Two of these carry the output shaft of a small gear motor, one in the housing floor and one in the cover.

- Shaft: 7.98 mm, ground steel, up to 470 rpm in both directions.
- Seat: a 14.00 mm bore in a zinc casting, 4.8 mm deep. The inner end must stand 0.2 mm proud of the casting, because a steel shim of 12 mm outside and 8.2 mm inside diameter runs against it.
- Radial load: 80 N running, 133 N for half a second.
- Either end may face the shim, so that the assembler need not look.
- No relubrication in service; dry rooms.
- 120,000 a year.

Steady turning with no relubrication calls for an oil-filled sintered bronze bush, pressed from powder and sized.

The length is 4.8 + 0.2 = 5 mm. Lead-ins take 0.3 mm at each end of the bore, so 4.4 mm carries: 133 / (7.98 x 4.4) = 3.8 MPa at the short peak, and 2.3 MPa running.

The outside is 14.06 mm, a 0.06 mm press fit in the zinc. The bore is 8.02 mm, 0.04 over the shaft; a mandrel must hold it to size during pressing.

Both ends are alike, with lead-ins inside and out, so it fits either way round. Each lead-in ends in a 0.15 mm flat, which spares the powder punch a knife edge. The end face stays flat out to 13.2 mm, so the 12 mm shim is backed up to its outer edge.

CAD program (build123d, mm):

```python
"""Output bush."""

from build123d import *

LEAD_IN, LAND = 0.3, 0.15
BUSH_PRESS = 0.06
BUSH_D = 14
BUSH_BORE = 8.02
BUSH_L = 5
HIGH = (Align.CENTER, Align.CENTER, Align.MAX)


def outline(points, plane=Plane.XZ):
    """A closed outline; a third number rounds that corner."""
    with BuildSketch(plane) as sketch:
        with BuildLine():
            Polyline(*[p[:2] for p in points], close=True)
        make_face()
        for p in points:
            if len(p) > 2:
                fillet(sketch.vertices().sort_by_distance(p[:2])[0], p[2])
    return sketch.sketch


def landed(d, size=LEAD_IN):
    """A lead-in that ends in a small flat, as a powder press forms it."""
    with BuildPart() as cone:
        Cone(d / 2 + LAND, d / 2 + LAND + size, size, align=HIGH)
    return cone.part


stock = 0.0
d = BUSH_D + BUSH_PRESS
bore = BUSH_BORE - 2 * stock
length = BUSH_L
edge = LEAD_IN

with BuildPart() as ring:
    r = d / 2
    revolve(outline([(0, 0), (r - LAND - edge, 0), (r - LAND, edge), (r, edge), (r, length - edge), (r - LAND, length - edge), (r - LAND - edge, length), (0, length)]), Axis.Z)
    Hole(bore / 2)
    with Locations((0, 0, length), Rot(180, 0, 0)):
        add(landed(bore), mode=Mode.SUBTRACT)

result = ring.part
```
